This part carries the drive that tilts a disc frame in a dental mill. 1,000 are needed a year.

Datum: base top under the crossing axes; x right, y rearward, z up, mm. The tilt axis is at y 0, z 75.
- Base: M4 screws from below at x 100 and 152, y -15 and 26; 4 mm pin at (142, 0).
- Reducer on face x 115.5: pilot 35, four M3 on a 46 circle at 45°, flange 41 square.
- Its shaft leaves leftward through a lip seal, 30 x 37 x 4.
- Shaft clamp: 3 mm key from above at x 102.8, y 8.5.
- Home sensor below the axis, 8 wide, sunk 8.5; M2.5 screw at z 51.
- Stop pin 5 x 20 at y 28, z 75, reaching x 86; the frame, from x 90, strikes it with 9 N·m.
- Housing on face x 93.5: M3 at y ±20, z 7 and 37. Its cover lies at z 96.1, a lip begins at x 159.5.
- Abrasive dust.

Reducer and seal must share one axis, and the stop pin must lie true to it, so a single piece holds all three. It is milled from 6061-T6 as an L: a wall 22 mm thick and a foot 12 mm thick, with a 10 mm radius between them.

The 35 mm pilot bore runs right through, and the seal's 37 mm seat is cut 5.3 mm deep from the left. The wall is 96 mm high. That leaves 2.5 mm above the seal and just passes under the cover.

The wall reaches further to the rear than to the front, to y 34, which leaves 3.5 mm of metal beside the stop pin. A blow of 9 N·m puts 9 / 0.028 = 320 N on the pin. At the mouth of its 12.5 mm deep hole the pressure is about 5.1 x (1 + 6 x 11.8 / 12.5) = 34 MPa, which the aluminium bears.

The foot spaces the screws 52 mm apart and ends 1.5 mm before the lip. A 3.8 mm hole from the top lets the key through.

The model, in CadQuery:

```python
"""Right support."""

import math

import cadquery as cq

PRESS = 0.02
DOWEL_D = 4
TAPPED = {2.5: 7.5, 3: 7, 4: 11}  # usual depth of a blind tapped hole
WALL_T = 1.52
RIGHT_BOLTS = [(x, y) for x in (100, 152) for y in (-15, 26)]
RIGHT_DOWEL = (142, 0)
AXIS_Z = 75
STOP_R, STOP_D, STOP_L, STOP_X = 28, 5, 20, 86  # stop pin
PILOT_D = 35
REDUCER_TAPPED = 10
REDUCER_BOLTS = [
    (46 / 2 * math.cos(math.radians(a)), 46 / 2 * math.sin(math.radians(a)))
    for a in (45, 135, 225, 315)
]
CLAMP_X = 8.5
CLAMP_Z = -12.7
KEY_HOLE = 3.8
SEAL_D = 37
SEAL_Z = (-20.7, -16.7)
EYE_Z = (-8.5, -2.5)
EYE_SCREW = 24
EYE_SLOT, EYE_SLOT_END = 8.1, 45
MOUNT_T = 10
RIGHT_T, RIGHT_Y, RIGHT_H, FOOT_END, FOOT_H, FOOT_R = 22, (-25, 34), 96, 158, 12, 10
SIDE_X = (92, 172)
WALL_SCREWS = [(y, z) for y in (-20, 20) for z in (7, 37)]
RIGHT_X = SIDE_X[0] + WALL_T
B_FACE = RIGHT_X + RIGHT_T

face = cq.Workplane("YZ", origin=(B_FACE, 0, AXIS_Z))
wall = cq.Workplane("YZ", origin=(RIGHT_X, 0, 0))
base = cq.Workplane("XY")
top = cq.Workplane("XY", origin=(0, 0, RIGHT_H))

eye_slot = (
    cq.Workplane("YZ", origin=(B_FACE, 0, AXIS_Z - EYE_SLOT_END / 2))
    .rect(EYE_SLOT, EYE_SLOT_END)
    .extrude(EYE_Z[0])
    .edges("|X")
    .fillet(3)
)

support = (
    cq.Workplane("XZ", origin=(0, RIGHT_Y[1], 0))
    .moveTo(RIGHT_X, 0)
    .lineTo(FOOT_END, 0)
    .lineTo(FOOT_END, FOOT_H)
    .lineTo(B_FACE + FOOT_R, FOOT_H)
    .tangentArcPoint((B_FACE, FOOT_H + FOOT_R), relative=False)
    .lineTo(B_FACE, RIGHT_H)
    .lineTo(RIGHT_X, RIGHT_H)
    .close()
    .extrude(RIGHT_Y[1] - RIGHT_Y[0])
)

support = (
    support
    .cut(face.circle(PILOT_D / 2).extrude(-RIGHT_T))
    .cut(face.pushPoints(REDUCER_BOLTS).circle(3 / 2).extrude(-REDUCER_TAPPED))
    .cut(wall.pushPoints([(0, AXIS_Z)]).circle(SEAL_D / 2).extrude(RIGHT_T + SEAL_Z[1]))
    .cut(
        wall.pushPoints([(STOP_R, AXIS_Z)])
        .circle((STOP_D - PRESS) / 2)
        .extrude(STOP_X + STOP_L - RIGHT_X)
    )
    .cut(
        top.pushPoints([(B_FACE + CLAMP_Z, CLAMP_X)])
        .circle(KEY_HOLE / 2)
        .extrude(AXIS_Z - RIGHT_H)
    )  # to the clamp screw, with the frame level
    .cut(eye_slot)
    .cut(face.pushPoints([(0, -EYE_SCREW)]).circle(2.5 / 2).extrude(-MOUNT_T - TAPPED[2.5]))
    .cut(wall.pushPoints(WALL_SCREWS).circle(3 / 2).extrude(TAPPED[3]))
    .cut(base.pushPoints(RIGHT_BOLTS).circle(4 / 2).extrude(FOOT_H))
    .cut(base.pushPoints([RIGHT_DOWEL]).circle((DOWEL_D - PRESS) / 2).extrude(FOOT_H))
)

result = support
```
